Four identical rods tie together the two side frames of a bench-top tray sealer, 6,000 a year. The frames' inner faces are to stand 266 mm apart. Each is 2 mm sheet with a 5.5 mm hole for an M5 screw at every rod end.

Two rods are only ties. A third also anchors the closing rollers: its end screws run on through the frame, and each carries a roller 4.5 mm outside it, pulled sideways with 240 N. The fourth is the hinge of the press head. Bushes, to be bored to suit the rod, turn on it through 28.5° within 15 mm of each end, with up to 300 N on each. The longest screw reaches 11 mm into the rod. Expect damp, food splashes and daily wiping.

One rod has to serve as tie, roller anchor and hinge pin, so the hinge sets the surface and the screws set the diameter. I take 10 mm stainless bar, a stock size that leaves 2.5 mm of wall round an M5 thread.

The hinge load is light: 300 N at 7.5 mm from the frame is 2.3 N m, about 24 MPa in the threaded end. Grade 303 is chosen because the work is all turning, drilling and tapping, and it cuts freely.

The length is 266 mm, faced square at both ends, since these faces set the frames' spacing and take the screws' clamping. Threads are 14 mm deep for the 11 mm that is used, in holes drilled 18 deep so that the tap has room for chips. Chamfers of 0.5 mm help the bushes on.

The part in OpenSCAD (millimetres):

```openscad
// Cross rod.

$fn = 96;

TAP_DRILL = [[3, 2.5], [4, 3.3], [5, 4.2], [6, 5], [8, 6.8]];
T = 2;
FRAME_Y = 135;
ROD_D = 10;
ROD_L = 2 * (FRAME_Y - T);
ROD_THREAD = [14, 18];  // thread: tapped and drilled depth

d = ROD_D;
length = ROD_L;
thread = 5;
depths = ROD_THREAD;
chamfer = 0.5;
eps = 0.01;

// A round piece from its half section, [radius, z].
module turned(profile) {
    rotate_extrude() polygon(profile);
}

// A blind tapped hole, down from z = 0, with the drill's point.
module tapped(d, thread, drilled) {
    r = lookup(d, TAP_DRILL) / 2;
    turned([
        [0, eps],
        [0, -drilled - 0.6 * r],
        [r, -drilled],
        [r, -thread],
        [d / 2, -thread],
        [d / 2, eps]
    ]);
}

module bar() {
    difference() {
        turned([
            [0, -length / 2],
            [d / 2 - chamfer, -length / 2],
            [d / 2, -length / 2 + chamfer],
            [d / 2, length / 2 - chamfer],
            [d / 2 - chamfer, length / 2],
            [0, length / 2]
        ]);
        for (end = [0, 1])
            mirror([0, 0, end])
                translate([0, 0, length / 2])
                    tapped(thread, depths[0], depths[1]);
    }
}

bar();
```
